This is the floor of an open-front carrier for wafer frames. Through blocks hung under it, it rests on a load port's three pins. Datum: x = 0 midway, y = 0 at the wafers' axis, front at y = -193.

- Side grooves: 4.25 mm high, bottoms 381 mm apart. M2.5 screws enter through 4 mm of wall at y = -115 and 65.
- Blocks below have M3 threads at (10, 123), (-10, 93), (-116.5, -68.9), (-80.5, -68.2), (105.1, -85.3), (91.9, -51.8), (48.1, -45.6) and (59.5, -29.2). The rear block reaches y = 133.
- A stacked carrier's 15 mm posts at (±168, -65) and (±168, 35), joined by 8 mm bars at x = ±137, rise 1.5 mm past the underside. A screw key passes up at the posts.
- A lock part stops against the underside at x = 185 to 190, y = -88.
- Pin loads: 39 N rear, 29 N each front.
- Washed; must drain. Keep it light.
- 1,500 a year.

The grooves take a 4 mm plate with 0.25 mm to spare, so I mill the floor from 4 mm 6061-T6 and anodise it. It is 381 mm wide and ends at y = 133, where the rear block ends.

Each C-shaped cut-out follows the posts and bar of the carrier below. It spans x = 130 to 181, which clears the bar by 3 mm at its middle and the posts by at least 2 mm, and leaves a 9.5 mm strip along the edge for the side's groove. The key passes through the same openings. At y = -88 the plate stays whole, so the lock part has its stop.

Nothing mounts at the front middle. A recess 80 mm deep there, narrowing from 364 to 266 mm, takes off 0.27 kg.

The eight M3 holes are countersunk from above, so the heads lie flush. The edge threads are M2.5, 7 mm deep, with 0.75 mm of plate above and below.

The model, in CadQuery:

```python
"""Bottom plate."""

from math import atan2, degrees
import cadquery as cq

FRONT = -193
CLEAR = {2.5: 2.9, 3: 3.4, 4: 4.5}
SINK = 2.24  # ISO 10642 head, in diameters
FLOOR_T, FLOOR_HALF, FLOOR_REAR = 4, 190.5, 133
RECESS_Y, RECESS_HALF, RECESS_MOUTH, RECESS_R = -113, 133, 182, 3.5
C_IN, C_TONGUE, C_OUT, C_HALF, C_TONGUE_HALF = 130, 156, 181, 66.5, 41  # room for the folded handles below
C_RADII = (18, 6.5, 10, 39)
FLOOR_SCREW_YS, FLOOR_TAP = (-115, 65), 7
PIN_X, PIN_Y = 115, -80
RAY = degrees(atan2(PIN_Y, PIN_X))
V_FRONT_R, V_REAR_R = 120, 108
V_SCREWS = [(15, -10), (-15, 10)]
PIVOT_R = 59
BRACKET_SCREWS = [(6.5, -10), (6.5, 10)]
HANDLE_Y = -15


def outline(*corners):
    """A floor-thick solid through corners (x, y) or (x, y, radius)."""
    body = cq.Workplane("XY").polyline([c[:2] for c in corners]).close().extrude(FLOOR_T)
    for x, y, radius in (c for c in corners if len(c) == 3):
        body = body.edges(cq.selectors.NearestToPointSelector((x, y, FLOOR_T / 2))).fillet(radius)
    return body


def on_ray(angle, radius):
    """A place on a line from the wafers' axis, with x pointing outward."""
    return cq.Location((0, 0, 0), (0, 0, 1), angle) * cq.Location((radius, 0, 0))


V_PLACES = [on_ray(90, V_REAR_R), on_ray(180 - RAY, V_FRONT_R), on_ray(RAY, V_FRONT_R)]
FLOOR_HOLES = [(place * cq.Location((x, y, 0))).toTuple()[0][:2] for place, holes in
               [*((place, V_SCREWS) for place in V_PLACES), (on_ray(RAY, PIVOT_R), BRACKET_SCREWS)] for x, y in holes]


def floor():
    half = list(zip((C_TONGUE, C_OUT, C_OUT, C_IN), (C_TONGUE_HALF, C_TONGUE_HALF, C_HALF, C_HALF), C_RADII))
    cut_out = outline(*((x, HANDLE_Y + y, r) for x, y, r in half), *((x, HANDLE_Y - y, r) for x, y, r in half[::-1]))
    body = outline((FLOOR_HALF, FRONT), (FLOOR_HALF, FLOOR_REAR), (-FLOOR_HALF, FLOOR_REAR), (-FLOOR_HALF, FRONT),
                   (-RECESS_MOUTH, FRONT), (-RECESS_HALF, RECESS_Y, RECESS_R),
                   (RECESS_HALF, RECESS_Y, RECESS_R), (RECESS_MOUTH, FRONT))
    return body.cut(cut_out).cut(cut_out.mirror("YZ"))


plate = (
    floor()
    .faces(">Z").workplane(origin=(0, 0, FLOOR_T))
    .pushPoints(FLOOR_HOLES)
    .cskHole(CLEAR[3], 3 * SINK, 90)
)
taps = (
    cq.Workplane("YZ", origin=(FLOOR_HALF, 0, FLOOR_T / 2))
    .pushPoints([(y, 0) for y in FLOOR_SCREW_YS])
    .circle(2.5 / 2)
    .extrude(-FLOOR_TAP)
)
plate = plate.cut(taps).cut(taps.mirror("YZ"))

result = plate
```
